Lying on the cuff of a hand glove, this piece closes the underside of a small air manifold; 30,000 a year. From the middle of an air pipe 7.8 mm in diameter and 58.4 mm long, 6.5 mm tubes leave forward at −24, −8, 8 and 24 mm and backward at −4 and 4 mm, all at the pipe's height, on barbs that swell them to 7.2 mm at 10 mm from the pipe's axis and end at 13 mm; the cover above is 64 × 30 mm with 13 mm corners and 1.8 mm walls, ends 3.4 mm below the pipe's axis, holds the pipe from above with two ribs at x = ±16, and has 1.75 mm pilots, 8.8 mm deep, at (±16, −8.5). Two 2.2 × 9.5 mm screws with heads 4.2 mm wide and 1.8 mm high are given, the pipe must not rattle, and nothing may stand out below, where cloth and wrist lie.

The base is a shallow tray that traps the pipe and leaves the tubes to the cover. It is moulded in ABS, which holds its shape and takes a clean surface.

Its rim lies 3.4 mm below the pipe's axis, and a free tube reaches down 3.25 mm and passes over it. Where the barbs swell the tubes most they reach 3.6 mm down, but there they hang inside the tray. At the outer tubes the wall begins 12 mm from the axis, where the swelling still reaches 3.4 mm: these two touch the rim, and press on it by 0.1 mm when the pipe lies at the bottom of its play. Soft tube bears that, and the tray needs no notches. It goes down to 7 mm, with floor and walls of 1.8 mm and a rounded lower edge for the cloth.

Two ribs at x = ±16, between the tubes, cradle the pipe with 0.1 mm of play. They end 1.5 mm below its axis, and the cover's ribs keep it from lifting out. Four lips at the same places, 6 mm long and 1.2 mm high, stand inside the cover's long walls and locate it crosswise, with 0.15 mm of play. Lengthwise the screws locate it, with as much play in their 2.5 mm holes.

The screw heads sink 2.2 mm, which is deeper than the floor is thick. Bosses of 7.4 mm therefore rise to the rim and leave 1.4 mm under each head. From there a screw reaches 8.1 mm into the cover's pilot.

CAD program (CadQuery, mm):

```python
"""Manifold base. A tray with four lips that locate the cover crosswise, and two sunk screw seats"""

import math
import cadquery as cq

BOX_L, BOX_W, BOX_H, BOX_R, BOX_EDGE, WALL = 64, 30, 14, 13, 2.2, 1.8
SPLIT = -3.4  # where cover and base meet
GALLERY = 7.8
SCREWS, SCREW_SEAT = [(-16, -8.5), (16, -8.5)], -4.8
SEAT_BOSS, SEAT_BORE, SCREW_HOLE = 7.4, 4.8, 2.5
RIBS_X, RIB = (-16, 16), 1.1  # cradles and lips stand between the tubes
LIP_L, LIP_H = 6, 1.2
STANDING = (True, True, False)


def shell_block(inset, height):
    """The manifold's outline, drafted from the split up or down to that height, with its edge rounded."""
    outline = (
        cq.Sketch()
        .rect(BOX_L - 2 * inset, BOX_W - 2 * inset)
        .vertices()
        .fillet(BOX_R - inset)
        .reset()
    )
    return (
        cq.Workplane("XY", origin=(0, 0, SPLIT))
        .placeSketch(outline)
        .extrude(height - SPLIT, taper=1.5)
        .faces(">Z" if height > 0 else "<Z")
        .edges()
        .fillet(max(BOX_EDGE - inset, 0.8))
    )


def cradles(height, width):
    """Ribs from a shell's wall at that height, which trap the gallery"""
    gallery = cq.Workplane("YZ").circle(GALLERY / 2 + 0.1).extrude(BOX_L / 2, both=True)
    return (
        cq.Workplane("XY", origin=(0, 0, height))
        .pushPoints([(x, 0) for x in RIBS_X])
        .rect(RIB + 0.2, width)
        .extrude(math.copysign(1.5, height) - height, taper=1)
        .cut(gallery)
    )


floor, inside = WALL - BOX_H / 2, BOX_W / 2 - WALL
base = shell_block(0, -BOX_H / 2).cut(shell_block(WALL, floor))

for side in (-1, 1):
    base = base.union(
        cq.Workplane("XY")
        .pushPoints([(x, side * (inside - 0.4), floor - 0.2) for x in RIBS_X])
        .box(LIP_L, RIB + 0.6, SPLIT - floor + 0.2, centered=STANDING)
    ).union(
        cq.Workplane("XY")
        .pushPoints([(x, side * (inside - 0.15 - RIB / 2), SPLIT) for x in RIBS_X])
        .box(LIP_L, RIB, LIP_H, centered=STANDING)
    )

base = base.union(cradles(floor - 0.2, GALLERY + 3.6))

for x, y in SCREWS:
    boss = cq.Solid.makeCone(
        SEAT_BOSS / 2,
        SEAT_BOSS / 2 - 0.1,
        SPLIT - floor + 0.2,
        pnt=cq.Vector(x, y, floor - 0.2),
    )
    base = base.union(cq.Workplane(obj=boss))

underside = cq.Workplane("XY", origin=(0, 0, -BOX_H / 2)).pushPoints(SCREWS)
base = base.cut(underside.circle(SEAT_BORE / 2).extrude(SCREW_SEAT + BOX_H / 2))
base = base.cut(underside.circle(SCREW_HOLE / 2).extrude(BOX_H))

result = base
```
